This part is the foot of a 20 kg robot arm: it joins the base's frame to a machine table. Datum: the shoulder axis on the table's face; x runs to the rear.

1. Table: M8 threads at x -42 and 108, y ±66; 6 mm pins, 8 mm proud, at (33, ±66).
2. Frame: two side plates stand on the part, 15 mm thick, centred on y ±49.5, from x -60 to 126. M6 threads in their lower edges at x -42, 33 and 108. 6 mm pins, 7 mm proud, at (-5, -49.5) and (71, 49.5).
3. A motor, 60 mm square on the axis and with plugs reaching x = 41, hangs above. It must come out downwards with the frame left assembled.
4. Sheet panels close both ends, at x -60 and 126, with M3 screws at y ±47.5, 8 mm above the table.
5. An earth wire with an M4 tag ends at (96, -32).
6. Loads: 61 N m tilting; in a crash, 900 N m of twist about the axis.
7. 200 a year.

Tilting is mild: 61 / 0.132 / 2 = 231 N on each M8 bolt. The crash twist decides more. If the bolts slip, the two table pins take 900 / 0.132 = 6.8 kN each. On about 7.5 mm of hole wall that is 150 MPa, which 6061-T6 bears. So I mill the foot from 14 mm plate of that alloy and anodise it.

It is 150 mm wide, against 114 over the side plates, so the table bolts stand outside the frame and can be reached from above. The frame's screws come from below, with their heads sunk 6.5 mm so that the foot lies flat.

An 88 x 72 mm window lets the motor out, with 6 mm to spare on each flank and more at the plugs. The frame's dowels sit in one round hole and one slot, and so do the table's pins. Two round holes with 0.02 mm of play would take at most 0.02 mm of error over 132 mm, and the foot might not go down on its pins. So the hole at y 66 is a slot, 1 mm longer along y; its flanks still take the twist. The panels' threads go straight into the plate's ends, and the earth tag gets a thread of its own. Anodising insulates, so that thread and a 10 mm circle round it are masked first.

The part in build123d (millimetres):

```python
"""Foot plate."""

from build123d import *

def grid(us, vs):
    return [(u, v) for u in us for v in vs]


def pair(half, about=0):
    return about - half, about + half


DOWEL_FREE = 0.02
DOWEL_SLOT = 1
LEAD_IN = 0.5
PITCH = {3: 0.5, 4: 0.7, 5: 0.8, 6: 1.0, 12: 1.75}
CLEAR = {3: 3.4, 4: 4.5, 5: 5.5, 6: 6.6, 8: 9}
COUNTERBORE = {3: 6.2, 4: 7.8, 5: 9.5, 6: 11}
DOWEL_DEEP = {3: 6, 4: 7, 6: 9}
SMALL_LEAD_IN = 0.3
BASE_X = (-60, 126)
BASE_MID = sum(BASE_X) / 2
FOOT_W, FOOT_T, FOOT_CORNER = 150, 14, 5
TABLE_BOLTS, TABLE_DOWELS = grid(pair(75, BASE_MID), pair(66)), grid([BASE_MID], pair(66))  # for M8 screws and 6 mm pins
SIDE_Y = 49.5
FRAME_PITCH, FRAME_GRIP = (-75, 0, 75), 7.5
FRAME_SCREWS = grid([BASE_MID + x for x in FRAME_PITCH], pair(SIDE_Y))
FRAME_DOWEL_X = 38  # along x from the middle: one pin in each edge of a side plate, of which the lower ones enter this part
UPPER_DOWELS, LOWER_DOWELS = ([(BASE_MID + x, -SIDE_Y), (BASE_MID - x, SIDE_Y)] for x in (FRAME_DOWEL_X, -FRAME_DOWEL_X))
MOTOR_WINDOW = (-38, 50), pair(36)  # the motor comes out through it
PANEL_Y = 47.5
PANEL_ROWS = (8, 54, 141, 184)
BASE_EARTH = (96, -32)
WAYS = {"+x": (1, 0, 0), "-x": (-1, 0, 0), "+y": (0, 1, 0), "-y": (0, -1, 0), "+z": (0, 0, 1), "-z": (0, 0, -1)}
DOWN = (Align.CENTER, Align.CENTER, Align.MAX)
CUT = Mode.SUBTRACT


def on(side, level, points):
    """Places on the face that looks toward side; points give the other two coordinates."""
    k = "xyz".index(side[1])
    return [Location(Plane((*p[:k], level, *p[k:]), z_dir=WAYS[side])) for p in points]


def hole(places, d, depth):
    with Locations(*places):
        Cylinder(d / 2, depth, align=DOWN, mode=CUT)


def seat(places, d, depth, lead=LEAD_IN):
    """A bore that fits, with its lead-in."""
    hole(places, d, depth)
    with Locations(*places):
        Cone(d / 2 - 0.1, d / 2 + lead, lead + 0.1, align=DOWN, mode=CUT)


def locating(places, d, depth):
    """For two dowels: a reamed hole, and a slot that points at it."""
    seat(places[:1], d + DOWEL_FREE, depth, SMALL_LEAD_IN)
    start, end = places
    with BuildSketch(Plane(end.position, end.position - start.position, end.z_axis.direction), mode=Mode.PRIVATE) as slot:
        SlotCenterToCenter(DOWEL_SLOT, d + DOWEL_FREE)
    extrude(slot.sketch, -depth, mode=CUT)


def tapped(places, m, depth):
    """A blind thread, with its core hole 2.5 pitches deeper."""
    hole(places, m, depth)
    hole(places, m - PITCH[m], depth + 2.5 * PITCH[m])


def sunk(places, m, depth, sink):
    """A counterbored hole for a cap screw."""
    hole(places, CLEAR[m], depth)
    hole(places, COUNTERBORE[m], sink)


def block(xs, ys, zs, mode=Mode.ADD):
    with Locations((sum(xs) / 2, sum(ys) / 2, sum(zs) / 2)):
        Box(abs(xs[1] - xs[0]), abs(ys[1] - ys[0]), abs(zs[1] - zs[0]), mode=mode)


def outline(plane, points):
    """A closed sketch; a third number rounds that corner."""
    with BuildSketch(plane) as sketch:
        with BuildLine():
            Polyline(*[p[:2] for p in points], close=True)
        make_face()
        for p in points:
            if len(p) > 2:
                fillet(sketch.vertices().sort_by_distance((*p[:2], 0))[0], p[2])
    return sketch.sketch


def panel(plane, us, vs, r):
    """A rectangle with round corners."""
    return outline(plane, [(us[0], vs[0], r), (us[1], vs[0], r), (us[1], vs[1], r), (us[0], vs[1], r)])


with BuildPart() as plate:
    block(BASE_X, pair(FOOT_W / 2), (0, FOOT_T))
    chamfer(plate.edges().filter_by(Axis.Z), FOOT_CORNER)
    extrude(panel(Plane.XY, *MOTOR_WINDOW, 9), FOOT_T, dir=(0, 0, 1), mode=CUT)
    hole(on("+z", FOOT_T, TABLE_BOLTS), CLEAR[8], FOOT_T)
    locating(on("+z", FOOT_T, LOWER_DOWELS), 6, 8.5)
    locating(on("-z", 0, TABLE_DOWELS), 6, DOWEL_DEEP[6])
    sunk(on("-z", 0, FRAME_SCREWS), 6, FOOT_T, FOOT_T - FRAME_GRIP)
    tapped(on("+z", FOOT_T, [BASE_EARTH]), 4, 10)
    for side, x in zip(("-x", "+x"), BASE_X):
        tapped(on(side, x, grid(pair(PANEL_Y), PANEL_ROWS[:1])), 3, 8)

result = plate.part
```
